The blower box of a fireplace insert draws room air through its front wall. A cover hides these inlets and keeps fingers out.

- The front wall has three windows, 110 mm wide and 50 high, side by side at a pitch of 125 mm and centred 63.5 mm above the hearth.
- The wall is 578 mm long and reaches from 3 to 108 mm up.
- The cover stands 10 mm in front of it on four welded M4 standoffs, 205 mm to each side of the middle, 45 and 82 mm up.
- Above is a fixed shelf, its underside 111 mm up; it reaches 20 mm further forward than the wall.
- The blower moves up to 245 m³/h, and its own outlets measure 6,600 mm².
- A 12 mm test finger must not reach the windows.
- The cover is seen from the room and gets knocked by logs and shoes.
- 2,000 a year.

Air has to come in round the edges, so the cover is a plain plate with no openings of its own. It is 558 × 83 mm, from 22 to 105 mm up, and laps the windows by 16.5 mm above and below and by 99 mm at the ends. The 10 mm gap behind it stops a 12 mm finger.

The inflow is enough. Below there are 558 × 10 mm, at the ends 2 × 83 × 10, and above, between cover and shelf, 558 × 6. Together that is 10,600 mm², more than the blower's outlets.

The plate is 2 mm DC01 steel, thick enough to take the weld studs and the odd knock. Its front face stays 8 mm behind the shelf's edge. It is laser cut with 4 mm corners, and painted once the standoffs are on.

The model, in CadQuery:

```python
"""Blower cover."""

import cadquery as cq

TAB = 2
COVER_X = 279
COVER_Z = (22, 105)

cover = (
    cq.Workplane("XZ", origin=(0, 0, sum(COVER_Z) / 2))
    .rect(2 * COVER_X, COVER_Z[1] - COVER_Z[0])
    .extrude(TAB)
    .edges("|Y")
    .fillet(4)
)

result = cover
```
